This part is the hinge pin of a luggage trolley's fold-down platform. It runs across the whole frame and must stay in for life.

Widths are from the middle. The frame's legs are 12 mm tubes with 1.2 mm walls, inner faces at ±95 and outer faces at ±107. Inside them stand the platform's side tubes, 10 mm with 1 mm walls, centred at ±88.5. All are drilled to suit your part. The platform turns through 86° each time it is opened and must not be clamped.

At full load each side of the platform pulls on the pin with 377 N, and 1.5 times that may occur. The 88 mm wheels turn just outside the frame with their axis 52 mm below the pin, so whatever projects there must clear them. Rain and salt reach it. Quantity: 100,000 a year.

A single 5 mm rod through all four tubes keeps both hinges in line. As the rod bends, the load shifts to the platform's outer wall and the frame's inner wall, 2.6 mm between wall centres. Bending there is 377 × 2.6 / 12.3 = 80 MPa, or 120 at the overload, so a soft steel is enough.

Softness is also what the ends need. The material is C10C, a cold-heading steel: one head is formed with the rod, and the other is peened once the rod is in place. Both finish 7.5 mm in diameter and 1.5 mm high with a 0.4 mm chamfer. They clear the tyres by 52 − 44 − 3.75 = 4.2 mm.

The length between heads is 214.2 mm, 0.2 more than the frame's outside width, so peening does not squeeze the legs onto the platform. The rod is chromium plated before it goes in. Peening cracks the plating on the second head, where salt would start rust, so that head must be sealed with clear lacquer once it is formed.

CAD program (FreeCAD, mm):

```python
"""Pivot rod. One head is made with the rod, the other is peened in place."""

import FreeCAD as App
import Part
from FreeCAD import Vector

TUBE_D = 12
FRAME_X = 101
ROD_D = 5
ROD_HEAD_D, ROD_HEAD_H, ROD_PLAY = 7.5, 1.5, 0.2
ROD_GRIP = 2 * FRAME_X + TUBE_D + ROD_PLAY

head = Part.makeCylinder(ROD_HEAD_D / 2, ROD_HEAD_H, Vector(0, 0, ROD_GRIP / 2))
outer_edges = [
    e for e in head.Edges if e.BoundBox.ZMin > ROD_GRIP / 2 + ROD_HEAD_H / 2
]
head = head.makeChamfer(0.4, outer_edges)

rod = Part.makeCylinder(ROD_D / 2, ROD_GRIP, Vector(0, 0, -ROD_GRIP / 2))
result = rod.multiFuse(
    [head, head.mirror(Vector(0, 0, 0), Vector(0, 0, 1))]
).removeSplitter()
Part.show(result)
```
